The deck of a lifting robot is a 4 mm plate that needs a stiff rib under each of the two rails it carries; 240 ribs a year. Along the rib, from its middle, shoes 70 x 130 mm support it at ±650 mm, each with two M12 threads 104 mm apart. The rail rests on a pad that ends at ±900 mm, and in the worst case its 7.4 kN bears on the pad's two ends. A fixed lid lies 58 mm below the plate when the deck is down. The rib also takes M12 lifting lugs from above at ±285 and ±340 mm, and an M12 barrel sensor that looks up, 240 mm from the middle and 16 mm off the centre line, with a locknut reached from below.

With 3.7 kN on each end of the pad, 250 mm outside the shoes, the rib sees 0.92 kN m all the way between them. An 80 x 40 x 4 mm box section in S355, 1,800 mm long, stays 18 mm above the lid and gives the rail a wide, flat base. The weakest place is at the sensor, where a 12 mm hole above and a 26 mm hole for the locknut below cut both walls: about 120 MPa, without counting the deck plate.

The section is bought and only sawn. It is drilled and tapped after welding, in line with the deck plate.

The shoe screws stand inside the tube: 13.5 mm holes in the lower wall, with 22 mm holes above them that let the 18 mm heads and the key through. This keeps the top free of screw heads under the pad. The lug threads go through the upper wall.

CAD program (CadQuery, mm):

```python
"""Deck rib, stood on end: z runs along it, its middle is at z = 900, and its upper wall faces +y."""

import cadquery as cq

RIB = (80, 40, 4, 1800)  # box section and length
HOIST_YS = (-340, -285, 285, 340)
KEY_ACCESS = 22  # holes for the key over the deck screws
RAIL_SENSOR_AT, RAIL_SENSOR, RAIL_SENSOR_ACCESS = (246, -240), (12, 40, 2), 26  # the sensor's place from the deck's middle; its thread, length and depth below the pad's top; the hole for its locknut
JACK_AT = (230, 650)
DECK_SCREW_Y = 52
CLEAR = {3: 3.4, 4: 4.5, 5: 5.5, 6: 6.6, 8: 9, 10: 11, 12: 13.5}


def tube_radius(wall):
    return 2 * wall


def box_tube(w, h, wall, length):
    """Cold-formed box section, standing on z = 0."""
    outer = cq.Workplane("XY").rect(w, h).extrude(length).edges("|Z").fillet(tube_radius(wall))
    inner = (
        cq.Workplane("XY")
        .rect(w - 2 * wall, h - 2 * wall)
        .extrude(length)
        .edges("|Z")
        .fillet(tube_radius(wall) - wall)
    )
    return outer.cut(inner)


DECK_SCREWS = [(0, -DECK_SCREW_Y), (0, DECK_SCREW_Y)]
RIB_HOLES = [(0, RIB[3] / 2 + side * JACK_AT[1] + y) for side in (-1, 1) for _, y in DECK_SCREWS]
RIB_THREADS = [(0, RIB[3] / 2 + y) for y in HOIST_YS]
RIB_SENSOR = [(RAIL_SENSOR_AT[0] - JACK_AT[0], RIB[3] / 2 - RAIL_SENSOR_AT[1])]
END_FACE = cq.Workplane("XZ")  # across: x and z, outward: -y


def make_deck_rib():
    return (
        box_tube(*RIB)
        .copyWorkplane(END_FACE)
        .pushPoints(RIB_HOLES).circle(CLEAR[12] / 2).cutBlind(RIB[1])
        .pushPoints(RIB_HOLES).circle(KEY_ACCESS / 2).cutBlind(-RIB[1])
        .pushPoints(RIB_THREADS).circle(12 / 2).cutBlind(-RIB[1])
        .pushPoints(RIB_SENSOR).circle(RAIL_SENSOR[0] / 2).cutBlind(-RIB[1])
        .pushPoints(RIB_SENSOR).circle(RAIL_SENSOR_ACCESS / 2).cutBlind(RIB[1])
    )


result = make_deck_rib()
```
